On a hotel robot a flap must turn a blow on it into a press of the emergency stop, and lift out of the way so that staff can pull the button out again. It turns on a level 2 mm pin between two lugs 18.8 mm apart; the button's 30 mm head has its rim rounded to a radius of 7 and is centred 44 below the pin, its face stands 7 outside the pin's axis and it travels 4 mm. The button sits in a recess 71 wide and 45 high, in a shell of about 235 mm radius that passes 4 mm behind the pin and leans outward by 10.7 degrees going down. From 12 mm above the pin a display frame juts from it, to 3 mm behind the pin's axis. We need 3,000 a year.

The flap rests on the button by its own weight, so a push on it is already a push on the head.

- **Lever:** it touches the head's rounded upper rim about 34 mm below the pin. The centre of that rounding lies 44 − 15 + 7 = 36 mm down, so a turn of 6.4 degrees pushes the head in by 36 × tan 6.4° = 4 mm, the button's full travel. A hand at the lower edge, 69 mm down, has nearly twice the force.
- **Form:** 3 mm thick and curved like the shell, 96 wide at the bottom and 58 at the top, so it covers the recess. Lying on the button, its lower edge stands nearly 9 mm off the shell, and fingers can lift it.
- **Hinge:** a knuckle 18 wide and 7 across leaves 0.4 mm at each lug. The neck is relieved behind so that it swings up clear of the shell.
- **Process:** moulded in red ABS, which needs no paint to wear off. Two side pins meet in the knuckle and form its 2.2 mm bore.

CAD program (build123d, mm):

```python
"""Stop cover, drawn against the shell: 7.1 degrees further in than it lies on the button.

The origin is on the floor in the robot's axis; z points up and -y out of the shell. The pin lies at y = -231.2, z = 424.
"""

import math
from functools import cache
from build123d import *

UP = (Align.CENTER, Align.CENTER, Align.MIN)
FAR = 300  # a distance from the axis that lies outside the robot
BOND = 0.05  # gap between flap and shell, as drawn
BASE_R = 260
PROFILE = [(BASE_R, 20), (BASE_R, 250), (194, 600), (228, 1008)]  # radius and height of foot, hip, waist and head
BLEND = 600  # radius at hip and waist
COVER_Z, COVER_TOP_Z, COVER_W, COVER_TOP_W, COVER_T = 355, 415, 96, 58, 3
HINGE_Z = 424
HINGE_OUT = 4
KNUCKLE_W = 18
KNUCKLE_D = 7
PIN_D = 2


def tan(degrees):
    return math.tan(math.radians(degrees))


@cache
def outline(depth=0):
    """Half of the body's side view, depth under the skin."""
    corners = [(r - depth, z) for r, z in PROFILE]
    with BuildSketch() as half:
        with BuildLine():
            FilletPolyline(*corners, radius=BLEND)
            Polyline(corners[-1], (0, corners[-1][1]), (0, corners[0][1]), corners[0])
        make_face()
    return half.sketch


@cache
def skin(depth=0):
    with BuildPart() as body:
        with BuildSketch(Plane.XZ):
            add(outline(depth))
        revolve(axis=Axis.Z)
    return body.part


@cache
def radius_at(z):
    return max(v.X for v in outline().face().split(Plane.XZ.offset(-z)).vertices() if abs(v.Y - z) < 0.001)


def peg(plane, diameter, length, draft=0):
    """A round post from the plane along its z, which widens by the draft."""
    with BuildPart(plane) as post:
        if draft:
            Cone(diameter / 2, diameter / 2 + length * tan(draft), length, align=UP)
        else:
            Cylinder(diameter / 2, length, align=UP)
    return post.part


HINGE_Y = -radius_at(HINGE_Z) - HINGE_OUT
HINGE = Plane((0, HINGE_Y, HINGE_Z), (0, 1, 0), (1, 0, 0))

with BuildPart() as cover:
    with BuildSketch(Plane.XZ) as shape:
        right = [(COVER_W / 2, COVER_Z), (COVER_TOP_W / 2, COVER_TOP_Z), (KNUCKLE_W / 2, COVER_TOP_Z), (KNUCKLE_W / 2, HINGE_Z)]
        Polygon(*right, *((-x, z) for x, z in reversed(right)), align=None)
        fillet(shape.vertices().filter_by(lambda v: v.Y < HINGE_Z - 1), 3)
    extrude(amount=FAR)
    add(skin(-COVER_T), mode=Mode.INTERSECT)
    add(skin(-BOND), mode=Mode.SUBTRACT)
    with BuildSketch(HINGE):  # relief, so that the neck swings clear of the shell
        Polygon((2, 1), (2, -9), (6, -9), (6, 1), align=None)
    extrude(amount=KNUCKLE_W, both=True, mode=Mode.SUBTRACT)
    add(peg(HINGE.offset(-KNUCKLE_W / 2), KNUCKLE_D, KNUCKLE_W))
    add(peg(HINGE.offset(-KNUCKLE_W / 2), PIN_D + 0.2, KNUCKLE_W), mode=Mode.SUBTRACT)

result = cover.part
```
